A terminal box is held on the end of a fixed, hollow steel shaft, and the motor's leads pass through the middle of the joint. This part does the holding. Take the inside face of the box's floor as 0, with minus toward the shaft.

- Floor: 5.2 mm thick, hole 20.5 mm, with a rubber gasket 0.8 mm thick when squeezed.
- Shaft: end face at -6 mm, threaded M20 × 1.5 inside. Another part lies in that thread from -23.2 mm on.
- An insulating bush, 13.9 mm outside, lines the passage for the leads. Its collar rests on the inner end, and its barbs catch 22.2 mm below.
- It is tightened from inside the box with a common spanner or socket.
- Outdoor equipment; it must still come undone after years.
- 3,000 a year.

A hollow screw does both jobs: it clamps the box and lets the leads through. I make it of C360 brass, which cuts cleanly and won't rust into the steel shaft.

The bush fixes the bore at 14 mm and the overall length at 22 mm, so that its barbs snap behind the end. I divide that into a 4 mm head and 18 mm below it. The screw then enters the shaft by 12 mm, eight pitches, and stops 5 mm short of the part behind.

The head is a hexagon of 25 mm across flats, which bears 2.25 mm wide beside the 20.5 mm hole even at the flats. Hexagon bar saves milling it: the piece is turned, threaded and parted, and the head is then faced and chamfered.

Under the head a neck of 17.8 mm, 3 mm long, gives the threading tool its run-out, so the head can seat fully. The wall there is 1.9 mm, or 95 mm² of brass, ample for squeezing a gasket.

The part in OpenSCAD (millimetres):

```openscad
// Box nipple. A hollow screw that clamps the box to the shaft's end; z = 0 is under its head

$fn = 96;

PORT_D = 20;
PORT_PITCH = 1.5;
NIPPLE_BORE = 14;
NIPPLE_L = 18;
NIPPLE_AF = 25;
NIPPLE_HEAD = 4;
NIPPLE_NECK_D = 17.8;
NIPPLE_NECK_L = 2 * PORT_PITCH;

r = PORT_D / 2;
hole = NIPPLE_BORE / 2;
neck = NIPPLE_NECK_D / 2;
flats = NIPPLE_AF / 2;

module nipple() {
    intersection() {
        rotate_extrude()
            polygon([
                [hole, -NIPPLE_L],
                [r - 1, -NIPPLE_L],
                [r, 1 - NIPPLE_L],
                [r, -NIPPLE_NECK_L],
                [neck, -NIPPLE_NECK_L],
                [neck, 0],
                [flats + 2.5, 0],
                [flats + 2.5, NIPPLE_HEAD - 3 * tan(30)],
                [flats - 0.5, NIPPLE_HEAD],
                [hole + 0.5, NIPPLE_HEAD],
                [hole, NIPPLE_HEAD - 0.5]
            ]);
        linear_extrude(3 * NIPPLE_L, center = true)
            circle(flats / cos(30), $fn = 6);
    }
}

nipple();
```
